- Holds the fixed end of the spring that opens a circuit breaker, and lets the spring's tension be set.
- Mounting: a 12.2 mm hole in an upright steel plate 6 mm thick, reachable from both sides.
- The spring pulls parallel to the plate, 45 mm from its face, downward and about 13° off vertical. This direction changes by less than a degree as the breaker works.
- The spring hangs on an M10 eye bolt, 110 mm long, which crosses the anchor at that distance. One nut, 16 mm across flats, stands on either side of the anchor to set the bolt and lock it.
- Load: 635 N with the breaker open and 1200 N with it closed, changing at every operation.
- Indoors, inside a housing.
- 150 a year.

The spring pulls 45 mm away from its plate, so the anchor is a short post that has to resist bending. It is turned from C45, 20 mm across and 56 mm long, and zinc plated. At the plate the moment is 1200 N x 45 mm = 54 N·m, which bends the post with 69 N/mm².

An M12 end passes through the plate, and a nut draws the post's shoulder against it. The shoulder bears out to 9.5 mm from the axis, so the moment pulls on the thread with about 54 / 0.0095 = 5.7 kN. That is 82 N/mm² in the 9.4 mm relief behind the thread.

The eye bolt goes through a 10.5 mm cross hole. Since the pull hardly changes direction, the bolt needs no pivot. Two flats, 16 mm apart, give its nuts a square seat; on the round post they would rock. Before the M12 nut is tightened, the post is turned until the hole points along the spring.

The model, in FreeCAD:

```python
"""Spring anchor. Two nuts on its flats hold the eye bolt that tensions the opening spring.
Drawn standing, though it lies level in the breaker: z counts from the plate's face along the post, and the eye bolt runs along x."""

import FreeCAD as App
import Part
from FreeCAD import Vector


def both(half, middle=0):
    return (middle - half, middle + half)


def mid(span):
    return (span[0] + span[1]) / 2


SIDES = (-1, 1)
RELIEF_D, RELIEF_L = 9.4, 4  # behind an M12 thread
PLATE_T = 6
PLATE_X = 160
PILLAR_D = 20
PILLAR_THREAD_L = 21
NUT_FLAT = 2
OPENING_SPRING_X = 115


def rect(u, v):
    return [(u[0], v[0]), (u[1], v[0]), (u[1], v[1]), (u[0], v[1])]


def turned(profile):
    """Revolves a half section (radius, z) about z."""
    points = [Vector(r, 0, z) for r, z in profile]
    face = Part.Face(Part.makePolygon(points + points[:1]))
    return face.revolve(Vector(0, 0, 0), Vector(0, 0, 1), 360)


def bar(d, z0, z1, edge=0.5):
    """A round bar along z with both ends chamfered."""
    return turned([(0, z0), (d / 2 - edge, z0), (d / 2, z0 + edge), (d / 2, z1 - edge), (d / 2 - edge, z1), (0, z1)])


def ring(bore, d, z0, z1):
    return turned(rect((bore / 2, d / 2), (z0, z1)))


def two_flats(part, flats, span):
    for s in SIDES:
        corner = Vector(min(s * flats / 2, s * flats), -flats, span[0])
        part = part.cut(Part.makeBox(flats / 2, 2 * flats, span[1] - span[0], corner))
    return part


def pillar(length):
    """A round pillar whose shoulder an M12 nut draws against a plate."""
    thread = bar(12, -PILLAR_THREAD_L, 1, 1)
    thread = thread.cut(ring(RELIEF_D, 13, -PLATE_T, RELIEF_L - PLATE_T - 1))
    return thread.fuse(bar(PILLAR_D, 0, length)).removeSplitter()


seat = both(PILLAR_D / 2 + 1, PLATE_X - OPENING_SPRING_X)
piece = pillar(seat[1])
piece = two_flats(piece, PILLAR_D - 2 * NUT_FLAT, seat)
piece = piece.cut(Part.makeCylinder(10.5 / 2, 2 * PILLAR_D, Vector(-PILLAR_D, 0, mid(seat)), Vector(1, 0, 0)))

result = piece
Part.show(result)
```
